An underwater drone is trimmed with weights on an inner deck, and I need the main weight, about 100 g each. Three are fitted, and the number may change with each hull, so they must stack.

Take the hull's axis as origin, with y up. The deck is flat and reaches 49 mm to each side. Two M5 threads in it stand at x ±22, y −50. Screw heads on the deck reach down to y −29, so stay below them. The dome closes in ahead: its inner radius is 77.6 mm at the deck and 68.7 mm at 24 mm above it, which is as high as a stack may go. Keep the weight low, since that keeps the drone upright. The hull is dry, but condensation is likely. Order six a year.

Low and compact means dense sheet cut to the shape of the hull's bottom. I take 5 mm stainless 316, laser-cut and deburred, which won't rust if the hull sweats.

The lower edge is an arc of 68 mm radius, so even the top of a 24 mm stack clears the dome. The upper edge is straight at y −36, 7 mm below the deck's screw heads. The sides stop at the deck's 49 mm, and the corners are rounded to 4 mm. Two 5.5 mm holes pass the M5 screws, so one pair of screws holds the whole stack.

That leaves about 24.5 cm², and 24.5 × 0.5 × 8.0 g/cm³ = 98 g. Aluminium of the same size would weigh a third of that and use up the height.

CAD program (CadQuery, mm):

```python
"""Ballast plate."""

import cadquery as cq

CLEAR = {2: 2.4, 3: 3.4, 4: 4.5, 5: 5.5}  # clearance holes by thread
DECK_W = 98
DECK_R = 68
BALLAST_T = 5
BALLAST_TOP = -36
BALLAST_BOLTS = [(-22, -50), (22, -50)]


def deck_outline(top, thickness, hole=CLEAR[5]):
    """Deck and ballast follow the dome below."""
    below_top = (
        cq.Workplane("XY")
        .center(0, top - DECK_R)
        .rect(DECK_W, 2 * DECK_R)
        .extrude(thickness)
    )
    return (
        cq.Workplane("XY")
        .circle(DECK_R)
        .extrude(thickness)
        .intersect(below_top)
        .edges("|Z")
        .fillet(4)
        .faces(">Z")
        .workplane(origin=(0, 0, 0))
        .pushPoints(BALLAST_BOLTS)
        .hole(hole)
    )


plate = deck_outline(BALLAST_TOP, BALLAST_T)

result = plate
```
